- Ties the two long rails of a generator set's skid together at one end, and holds two of the skid's four lifting lugs.
- Rails: H-beams 148 mm high and 100 mm wide, with 9 mm flanges and 6 mm webs. Web centres are 920 mm apart.
- Nothing may stand above the rails' top or beyond their ends.
- Lugs: plates 19 mm thick, 47 mm deep and 114 mm high, level with the rails' top, 365 mm to each side of the skid's middle. For its shackle, each needs 40 mm open at the top on the inboard side of its mid-plane, and the whole way to the rail outboard. The shackle's hole is 30 mm below the lug's top and 24 mm in from its edge toward the rails' ends.
- Load: the set may weigh 3 t. If two diagonal lugs carry it all, one lug pulls up with 14.7 kN.
- Indoor plant room, with occasional drips.
- 120 a year.

The member has to pass a lug's pull into the rail beside it without adding length or height. With a plate behind each lug, a 120 × 53 × 6 mm channel in S235 does this, sawn to the 914 mm between the rails' webs.

It opens outward, so the lugs stand inside it, against its web and on its lower flange. The flange tips end 2 mm short of the rails' ends.

Both ends are notched 9 mm deep. They run in under the rails' top flanges, and the tops come out level. From 325 mm outward the channel's own top flange is cut away, because a shackle could not swing round the lug with it there.

That leaves mainly the web to carry the load. Taken alone, 111 mm high at the notch and 92 mm from the lug, it sees 14,700 × 92 / (6 × 111² / 6) = 110 MPa in bending, under half of S235's yield.

In twist, though, the channel alone is too weak. The pull acts 26 mm in front of the web's middle, which makes 382 N·m. Web and lower flange are an open section with 158 mm of 6 mm wall, so the shear would be 3 × 382,000 / (158 × 6²) = 202 MPa, and S235 yields in shear at about 136 MPa.

So each end has a 12 mm plate in S235 on the back of the web, 111 mm high and reaching 160 mm inward from the rail's web. It stays 9 mm below the top, and is welded all round and to the rail. The lever grows to 32 mm and the twist to 470 N·m, but even as separate plates the two see only 470,000 × 12 / (111 × 12³ / 3 + 158 × 6³ / 3) = 75 MPa.

CAD program (CadQuery, mm):

```python
"""End member."""

import cadquery as cq

BOTH = (-1, 1)

RAIL_Y = 460
RAIL_W = 100
RAIL_WEB = 6
RAIL_FLANGE = 9
SLING_Y, SLING_ROOM = 365, 40  # the set hangs from a spreader beam by four shackles of 3.25 t, in lugs in the end members
BACKING_T, BACKING_L = 12, 160  # the plate behind each lug: thickness, and length from the rail's web

half = RAIL_Y - RAIL_WEB / 2
member = (
    cq.Workplane("XZ")
    .polyline([(0, 0), (53, 0), (53, -6), (6, -6), (6, -114), (53, -114), (53, -120), (0, -120)])
    .close()
    .extrude(half, both=True)
)

# Notches the member's ends, so that it runs in under the rails' top flanges.
cope = (
    cq.Workplane("XY")
    .pushPoints([(0, s * (RAIL_Y - RAIL_W / 4)) for s in BOTH])
    .rect(200, RAIL_W / 2)
    .extrude(-RAIL_FLANGE)
)

# room for the shackles
room_start = SLING_Y - SLING_ROOM
room = (
    cq.Workplane("XY")
    .pushPoints([((6 + 80) / 2, s * (room_start + RAIL_Y) / 2) for s in BOTH])
    .rect(80 - 6, RAIL_Y - room_start)
    .extrude(-RAIL_FLANGE)
    .edges("|Z")
    .fillet(10)
)

# plates welded to the web's back, which take the twist of the lugs' pull
backing = (
    cq.Workplane("XY", origin=(0, 0, -RAIL_FLANGE))
    .pushPoints([(-BACKING_T / 2, s * (half - BACKING_L / 2)) for s in BOTH])
    .rect(BACKING_T, BACKING_L)
    .extrude(RAIL_FLANGE - 120)
)

result = member.cut(cope).cut(room).union(backing)
```
